Inside each cast epoxy column of a 24 kV contactor, the bore needs ribs, so that a surface discharge from live copper at the top has a longer way to the earthed foot. The column's mould has a plain 94 mm core that draws out downward, so it cannot form them. Instead, seven identical rings are bonded into a stack, slipped over the core and cast in.

Together they must add about 200 mm to the surface path. Heights count from the column's foot. The stack has to fit between brass inserts, which end at 34 mm, and the lead's niche, which begins at 175 mm. The column is 150 mm across outside, and resin must flow round the stack. In use, a rod 82 mm across moves up and down inside.

The rings must centre themselves on the core, keep resin out of their grooves, and bond to the cast epoxy. With three columns to a unit, that makes 10,500 a year.

At 10,500 a year a mould pays, and the ring must become one with the epoxy around it. So it is compression moulded from an epoxy compound.

Its section is an L: a flat shed reaching inward, and an outer wall 18 mm high on which the next ring stands. The closed wall keeps resin out of the groove from outside. Seven make 126 mm, which fits the space.

The shed is 18.7 mm deep. Seven rings enclose six grooves, so they add 6 x 2 x 18.7 = 224 mm of path, or about 210 mm after the rounded edges.

The shed's tip is 94.2 mm across, so it centres the ring on the 94 mm core with 0.1 mm all round. That gap does not seal: at both ends of the stack, thin resin would run through it and fill the grooves. So before casting, the lowest ring's tip is sealed to the core from below and the highest ring's from above, each with a bead of silicone in the tip's 1.5 mm rounding, which is picked out once the core is drawn. Outside, 136 mm leaves a 7 mm gap for resin. The wall is about 2 mm thick, as the cast resin will back it. It tapers by 0.2 mm on each face, and the shed thickens from 3.5 to 5 mm toward its root, so the ring leaves a two-part mould without slides.

The part in FreeCAD (millimetres):

```python
"""Shed ring. Bonded into a stack and cast in, these rib the column's bore. Their tips centre them on the mould's plain core. For casting, silicone in the tip's rounding seals the lowest ring to the core from below and the highest from above. Here z = 0 is the ring's underside; the lowest ring's lies 37 above the column's foot."""

import math

import FreeCAD as App
import Part
from FreeCAD import Vector

ROOM_R = 47
BORE_RING_H = 18
BORE_RING_R = 68
BORE_RING_WALL = 2
BORE_RING_ROOT = 5
BORE_RING_TIP = 3.5
BORE_RING_DRAFT = 0.2


def outline(corners):
    """A face in the XZ plane through corners (u, v) or (u, v, radius)."""
    points = [Vector(c[0], 0, c[1]) for c in corners]
    ends, arcs = [], []
    for i, corner in enumerate(corners):
        p = points[i]
        if len(corner) == 2:
            ends.append((p, p))
            arcs.append(None)
            continue
        radius = corner[2]
        back = (points[i - 1] - p).normalize()
        ahead = (points[(i + 1) % len(points)] - p).normalize()
        half = back.getAngle(ahead) / 2
        reach = radius / math.tan(half)
        start, end = p + back * reach, p + ahead * reach
        middle = p + (back + ahead).normalize() * (radius / math.sin(half) - radius)
        ends.append((start, end))
        arcs.append(Part.Arc(start, middle, end).toShape())

    edges = []
    for i, arc in enumerate(arcs):
        if arc:
            edges.append(arc)
        edges.append(Part.LineSegment(ends[i][1], ends[(i + 1) % len(ends)][0]).toShape())
    return Part.Face(Part.Wire(edges))


tip, rim, wall = ROOM_R + 0.1, BORE_RING_R - BORE_RING_DRAFT, BORE_RING_R - BORE_RING_WALL
shed_ring = outline([
    (tip, 0, 1.5),
    (BORE_RING_R, 0),
    (rim, BORE_RING_H),
    (wall, BORE_RING_H),
    (wall - BORE_RING_DRAFT, BORE_RING_ROOT, 3),
    (tip, BORE_RING_TIP, 1.5),
]).revolve(Vector(0, 0, 0), Vector(0, 0, 1), 360)

result = shed_ring
Part.show(result)
```
